Four infrared sensors keep a robot from driving down stairs. Each looks through its chassis pan at the floor ahead of a caster. Design the mount; 8,000 are needed a year.

Datum: the line through two M3 threads in the pan's top face, 18 apart. Outward is the way the sensor looks.

- The beam leans 30° outward from the vertical and crosses the pan's top face 26 from the datum line. It leaves by an 18 mm window centred 27 out; the pan is 3 thick.
- Sensor: 6 g, with ears 32 × 16 and two M3 screws 24 apart. Its 11 mm lens stands 3 proud of the seat, midway between the screws.
- The lens is about 90 above the floor. The beam may err by 2°, which moves its spot some 4 mm.
- The sensor is fitted to its mount first, then the two go in from above.

The sensor weighs next to nothing; what matters is its angle. One bend in a strip sets it, so the mount is laser-cut from 2 mm DC01 steel, bent up by 30° and zinc-plated. A bend held within 2° keeps the spot where it is wanted, without adjustment.

The foot carries two 3.4 mm holes, 9.5 behind the bend. The lens hole is 14 along the flap from the bend, which brings the beam through the pan's window. There the flap's underside stands about 7 above the pan, so the ends of M3 × 8 sensor screws clear it by over 3.

The strip is 36 wide for ears of 32. The lens hole is 12, 1 more than the lens. Two press-in M3 nuts under the flap take the sensor's screws, so the sensor can be fitted at the bench with one tool.

The model, in FreeCAD:

```python
"""Drop bracket.

The origin lies on the pan's top face under the bend, midway between the two threads and 9.5 outward of the datum line.
y runs outward, and z up.
"""

import FreeCAD as App
import Part
from FreeCAD import Vector
from math import cos, radians, sin

SIDES = (-1, 1)
DROP_TILT = 30
DROP_T, DROP_W, DROP_FOOT, DROP_FLAP, DROP_LENS_AT, DROP_LENS_D, DROP_SCREW_X = 2, 36, 16, 24, 14, 11, 12
DROP_FOOT_SCREWS = [(s * 9, -9.5) for s in SIDES]
CLEAR = {3: 3.4, 4: 4.5, 5: 5.5, 6: 6.6, 8: 9}  # ISO 273 medium
CLINCH_HOLE = {3: 4.2, 4: 5.4, 5: 6.4}


def level(z):
    return App.Placement(Vector(0, 0, z), App.Rotation())


def bent(corners, t, width):
    """A strip of thickness t along a middle line through the three corners, bent up to an inside radius of t."""
    start, knee, end = [Vector(0, y, z) for y, z in corners]
    across = Vector(1, 0, 0)
    before = (knee - start).normalize()
    after = (end - knee).normalize()
    mitre = across.cross(before + after) * (t / 2 / (1 + before.dot(after)))
    start_side = across.cross(before) * (t / 2)
    end_side = across.cross(after) * (t / 2)

    points = [start - start_side, knee - mitre, end - end_side,
              end + end_side, knee + mitre, start + start_side]
    section = Part.Face(Part.makePolygon(points + points[:1]))
    section.translate(across * (-width / 2))
    strip = section.extrude(across * width)
    for corner, radius in [(knee + mitre, t), (knee - mitre, 2 * t)]:
        edges = [e for e in strip.Edges if (e.CenterOfMass - corner).Length < 0.001]
        strip = strip.makeFillet(radius, edges)
    return strip


def holes(plane, points, d, depth):
    """Holes that go down from the plane."""
    cutters = []
    for x, y in points:
        cutter = Part.makeCylinder(d / 2, depth + 2)
        cutter.Placement = plane * App.Placement(Vector(x, y, -depth - 1), App.Rotation())
        cutters.append(cutter)
    return cutters


DROP_SEAT = (App.Placement(Vector(0, 0, DROP_T / 2), App.Rotation(Vector(1, 0, 0), DROP_TILT))
             * App.Placement(Vector(0, DROP_LENS_AT, DROP_T / 2), App.Rotation()))
DROP_SENSOR_SCREWS = [(s * DROP_SCREW_X, 0) for s in SIDES]

bracket = bent([(-DROP_FOOT, DROP_T / 2), (0, DROP_T / 2),
                (DROP_FLAP * cos(radians(DROP_TILT)), DROP_T / 2 + DROP_FLAP * sin(radians(DROP_TILT)))],
               DROP_T, DROP_W)
bracket = bracket.cut(holes(level(DROP_T), DROP_FOOT_SCREWS, CLEAR[3], DROP_T)
                      + holes(DROP_SEAT, [(0, 0)], DROP_LENS_D + 1, DROP_T)
                      + holes(DROP_SEAT, DROP_SENSOR_SCREWS, CLINCH_HOLE[3], DROP_T))

result = bracket
Part.show(result)
```
